A sprung arm carries the rear ball of a small robot, and its 3 mm pivot pin lies in two saddles that are open underneath. This part closes the saddles and stops the arm from dropping more than 1 degree when the robot is lifted. Measured from the pivot's axis, the saddles end 1.6 mm below it; they are 7 mm long and 2 mm thick, centred 6.2 mm to either side of the arm's middle. Two bosses bored for 2 mm screws end at the same level, on the pivot's line, 12 mm to either side. The arm is 10 mm wide, its underside is 1.4 mm below the axis, and a spring presses it down with 1.2 N at 28 mm ahead. The pin can rise 0.1 mm in its saddles, and the ball's cup begins 19.9 mm ahead. It works close to a dusty floor; the yearly need is 2,000.

A flat plate does both jobs, because the saddles and bosses end at one level. The arm's underside clears the plate by 0.2 mm when level, and the plate's front edge is the stop. The spring, levering over that edge, also lifts the pin by its 0.1 mm of play, so the arm drops until 0.3 mm is closed. The edge therefore lies 17.5 mm ahead of the pivot, where the arm stops at atan(0.3 / 17.5) = 0.98 degrees; that leaves 2.4 mm to the ball's cup. An edge at 0.2 / tan 1° = 11.5 mm, which leaves out the play, would let the arm drop atan(0.3 / 11.5) = 1.5 degrees, 0.5 too many.

The stop force is 1.2 × 28 / 17.5 = 1.9 N. In 1.5 mm steel, the bending stress across the screw line is only about 3 MPa, so the stop hardly moves. Zinc protects the faces.

The plate is 31 mm wide, which leaves over 2 mm of metal outside each 2.3 mm screw hole, and runs 3.5 mm behind the pivot to cover the saddles. A laser cuts the outline and both holes in one pass; 2,000 simple blanks don't need a press tool. Corners are rounded to 2 mm, and tumbling takes off the burr.

CAD program (CadQuery, mm):

```python
"""Caster keeper. Steel plate that closes the saddles; the arm drops onto its front edge.
x runs ahead from the pivot; z = 0 is the plate's top, 1.6 below the pivot's axis"""

import cadquery as cq

CLEAR_D = 2.3
BRACKET_T = 1.5
CASTER_SCREW_Y = 12.0
SADDLE = (7.0, 2.0)
KEEPER_REACH = 17.5  # the gap of 0.2 and the pin's play of 0.1 close here at 0.98 degrees
KEEPER_W = 31.0
KEEPER_R = 2.0


def caster_screws(x):
    return [(x, s * CASTER_SCREW_Y) for s in (-1, 1)]


def keeper_ends():
    """Behind and ahead of the pivot."""
    return -SADDLE[0] / 2, KEEPER_REACH


rear, front = keeper_ends()
keeper = (
    cq.Workplane("XY", origin=(0, 0, -BRACKET_T))
    .center((rear + front) / 2, 0)
    .rect(front - rear, KEEPER_W)
    .extrude(BRACKET_T)
    .edges("|Z")
    .fillet(KEEPER_R)
)
holes = (
    cq.Workplane("XY", origin=(0, 0, -BRACKET_T))
    .pushPoints(caster_screws(0))
    .circle(CLEAR_D / 2)
    .extrude(BRACKET_T)
)

result = keeper.cut(holes)
```
